Background: filtered gas passes down this pipe, from the lid of a culture vessel to a perforated fork near the bottom. Heights are from the lid's top face, distances from the port's axis.

Requirements:
- The port has an 8.3 mm hole. A gland with a ferrule for 8 mm tube grips the pipe there, and stands up to 18 mm above the lid when slack.
- At the top the pipe meets a hose nipple with an 8 mm foot and a 4.5 mm bore.
- The fork is an 8 mm tube lying level, its axis 225 mm below the datum and 24.5 mm to the side, square to the pipe's lower end. Gas enters it by a 5 mm hole.
- The pipe goes in from below, and its height can be reset.
- 3.5 L/min at up to 0.5 bar.
- It stands in the culture, and is steamed at 121 °C.
- 200 are needed a year.

Gland and fork both call for 8 mm tube. A 1 mm wall leaves a 6 mm bore, where 3.5 L/min flows at only 2 m/s. The tube is 316L because it stands in the culture and is welded at both ends.

One bend turns the pipe toward the fork, with no joint between port and fork. Its 12 mm radius is 1.5 diameters, and it fits within the 24.5 mm offset with a short straight left for the joint. That end is coped to a 4 mm radius so that it sits on the fork's wall and can be welded all round.

The top ends 18 mm above the lid, level with the slackened gland. The whole straight length is plain tube, so the ferrule can grip at another height, and the pipe passes up through the port from below.

The model, in OpenSCAD:

```openscad
// Sparger pipe.

$fn = 96;

eps = 0.01;

M14_TUBE = 8;
TUBE_WALL = 1;
SPARGER_Z = [-225, 18];
SPARGER_BEND = 12;
SPARGER_REACH = 24;
COPE = 0.5;

// Rod along the sparger's line, its ends extended by over.
module rod(d, over = 0) {
    bend_z = SPARGER_Z[0] + SPARGER_BEND;

    translate([0, 0, bend_z - eps])
        cylinder(d = d, h = SPARGER_Z[1] - bend_z + eps + over);

    translate([SPARGER_BEND, 0, bend_z])
        rotate([90, 0, 0])
            rotate([0, 0, 180])
                rotate_extrude(angle = 90)
                    translate([SPARGER_BEND, 0])
                        circle(d = d);

    translate([SPARGER_BEND - eps, 0, SPARGER_Z[0]])
        rotate([0, 90, 0])
            cylinder(d = d, h = SPARGER_REACH - SPARGER_BEND + eps + over);
}

difference() {
    rod(M14_TUBE);
    rod(M14_TUBE - 2 * TUBE_WALL, eps);

    // coped to the fork
    translate([SPARGER_REACH + COPE, 0, SPARGER_Z[0]])
        rotate([90, 0, 0])
            cylinder(d = M14_TUBE, h = 20, center = true);
}
```
